- Part of a holding brake on a robot joint's motor shaft: a sprung pin drops in from the side and stops this part.
- Shaft: Ø37.97. The part is free to turn on it, and is squeezed between two friction washers, Ø38.2 to Ø48, by a 900 N spring. It slips at about 7.5 N m.
- Pin: Ø6, radial, on the part's middle plane. Its tip stands at radius 30.5 when drawn back and 25.5 when dropped.
- The pin's fixed guide begins at radius 30.5.
- Axial room between the washers: up to 4 mm.
- The pin may drop while the motor turns, so edges take blows.
- The joint, geared 100 to 1, may sag by no more than one degree before it is caught.
- 150 pieces a year.

A star with six spokes catches the pin. Each spoke is 18° wide and reaches radius 30, 0.5 mm short of the guide. The floor between them lies at radius 24, so the dropped pin stops 1.5 mm above it and overlaps the spokes by 4.5 mm.

The flanks are radial and meet the pin's side about 7° off square, little enough for friction to keep it from being pushed back out. The gaps are 42° wide and leave the pin about 29° of free travel, or 0.3° at the joint. If the pin first lands on top of a spoke, the wheel can turn by up to 60° before the next flank stops it, which is 0.6° at the joint.

At the slip torque the pin's tip presses with 7.5/0.0257 = 290 N. A spoke root 7.5 mm wide and 3 mm thick, 1.7 mm further in, sees under 20 MPa in bending; it is the edges that need care. So the wheel is laser-cut from C45, hardened and tempered. Both faces are ground to 3 mm, because they are also the friction surfaces, and the Ø38.03 bore is ground to turn freely.

The part in FreeCAD (millimetres):

```python
"""Large brake wheel."""

import math

import FreeCAD as App
import Part
from FreeCAD import Vector

SLIP = 0.015  # play of a pilot or a bonded seat on the radius
SPOKES = 6
SPOKE_ANGLE = 18

shaft_end_r = 19
star_r = 30
star_t = 3
star_notch = 6


def polar(radius, degrees):
    angle = math.radians(degrees)
    return Vector(radius * math.cos(angle), radius * math.sin(angle), 0)


root_r = star_r - star_notch
pitch = 360 / SPOKES
half = SPOKE_ANGLE / 2

edges = []
for i in range(SPOKES):
    middle = (i + 0.5) * pitch
    start, end = middle - half, middle + half
    edges += [
        Part.LineSegment(polar(root_r, start), polar(star_r, start)).toShape(),
        Part.Arc(polar(star_r, start), polar(star_r, middle), polar(star_r, end)).toShape(),
        Part.LineSegment(polar(star_r, end), polar(root_r, end)).toShape(),
        Part.Arc(polar(root_r, end), polar(root_r, middle + pitch / 2), polar(root_r, start + pitch)).toShape(),
    ]
star = Part.Face(Part.Wire(edges))
wheel = star.extrude(Vector(0, 0, star_t))

# upright edges at the roots of the spokes
roots = [
    e for e in wheel.Edges
    if abs(e.CenterOfMass.z - star_t / 2) < 0.01
    and math.hypot(e.CenterOfMass.x, e.CenterOfMass.y) < star_r - 1
]
wheel = wheel.makeFillet(0.5, roots)
wheel = wheel.cut(Part.makeCylinder(shaft_end_r + SLIP, star_t + 2, Vector(0, 0, -1)))

result = wheel
Part.show(result)
```
